We feed a transfer cart through its rails at 36 V AC, so each rail has to be insulated from the steel plates and clips that hold it down. Please design that insulation.

The rail's foot is 92 mm wide, 8 mm thick at its edge and 19 mm beside the web. The web is 11 mm thick, and the head's underside starts 76 mm above the foot's underside. Plates 75 mm wide carry the rail every 750 mm, and clips press on the foot from 34 mm off the rail's middle outward. A wheel brings 43 kN. Each rail is 12.5 m long; its first 80 mm stays bare for the feed bolt, and three equal lengths cover the rest. Expect grinding dust in an open trench. We need 360 a year.

The insulation must lie under the foot, over it where the clips press, and keep metal dust from bridging rail and plate. One closed-bottom profile does all three, and about 1.5 km a year justifies an extrusion die. The lengths are then only sawn, at (12,500 - 80) / 3 = 4140 mm.

HDPE insulates and takes the pressure: 43,000 N over 92 x 75 mm is 6.2 MPa if one plate carries the whole wheel. The floor is 3 mm thick. The sleeve has to slide on from the rail's end, and a rolled foot can be 1 mm over size. With only 0.3 mm a side and no play over the foot, it would jam. So the inside is 94 mm wide, which leaves such a foot 0.5 mm a side, and 1 mm higher than the foot's top; the clips press it down on the foot. They also reach out over the side walls, which would hold them up and leave the foot loose. The outer top corners are therefore bevelled, down to 1.7 mm of wall at the thinnest.

Outside, the sleeve is 100 mm wide. The track's designer is asked to set the clips' inner faces 50.2 mm off the rail's middle instead of 49.5 mm; the clips' slots allow 3 mm.

From a knee 28 mm off the middle, both flanks rise and lean in to the web, ending 66 mm up with 1 mm clearance each side. They shed dust and cover most of the live web, and stay 10 mm below the head.

The part in build123d (millimetres):

```python
"""Rail sleeve."""

from build123d import *

RAIL_FOOT = 92
RAIL_WEB = 11
RAIL_TOE = 8
RAIL_HEEL = 19
RAIL_L = 12500
SLEEVE_T, SLEEVE_H, SLEEVE_KNEE = 3, 66, 28  # insulating sleeve
SLEEVE_PLAY = 1  # on each side of the foot and over it, as a rolled foot can be 1 mm over size
SLEEVE_BARE = 80  # the rail's near end stays bare for the feed bolt
SLEEVES = 3  # lengths to a rail
SLEEVE_L = (RAIL_L - SLEEVE_BARE) / SLEEVES


def outline(points, plane=Plane.XY):
    """A sketch through corner points; a third number rounds that corner."""
    with BuildSketch(plane) as sketch:
        with BuildLine():
            Polyline(*[p[:2] for p in points], close=True)
        make_face()
        for x, y, r in [p for p in points if len(p) == 3]:
            fillet(sketch.vertices().sort_by_distance((x, y, 0))[0], r)
    return sketch.sketch


def mirrored(points):
    """The right half of an outline, completed by its left half."""
    return points + [(-p[0], *p[1:]) for p in reversed(points)]


def foot_height(x):
    """Height of the rail's foot at x from its middle."""
    return RAIL_TOE + (RAIL_HEEL - RAIL_TOE) * (RAIL_FOOT / 2 - x) / (RAIL_FOOT / 2 - RAIL_WEB / 2)


def sleeve_section():
    """It wraps the rail's foot and leans in toward the web, ending 1 mm clear of it under the head."""
    edge, lip, t, play = RAIL_FOOT / 2 + SLEEVE_PLAY, RAIL_WEB / 2 + 1, SLEEVE_T, SLEEVE_PLAY
    inside = [(lip, SLEEVE_H), (SLEEVE_KNEE, foot_height(SLEEVE_KNEE) + play), (edge, foot_height(edge) + play), (edge, 0)]
    bevel = [(edge + t, foot_height(edge + t) + t - play), (edge - t, foot_height(edge - t) + t + play)]  # so that the clips press the foot, not the side walls
    outside = [(edge + t, -t), *bevel, (SLEEVE_KNEE + t, foot_height(SLEEVE_KNEE + t) + t + play), (lip + t, SLEEVE_H)]
    right = outside + inside
    return mirrored(right)


with BuildPart() as sleeve:
    extrude(outline(sleeve_section()), SLEEVE_L, dir=(0, 0, 1))

result = sleeve.part
```
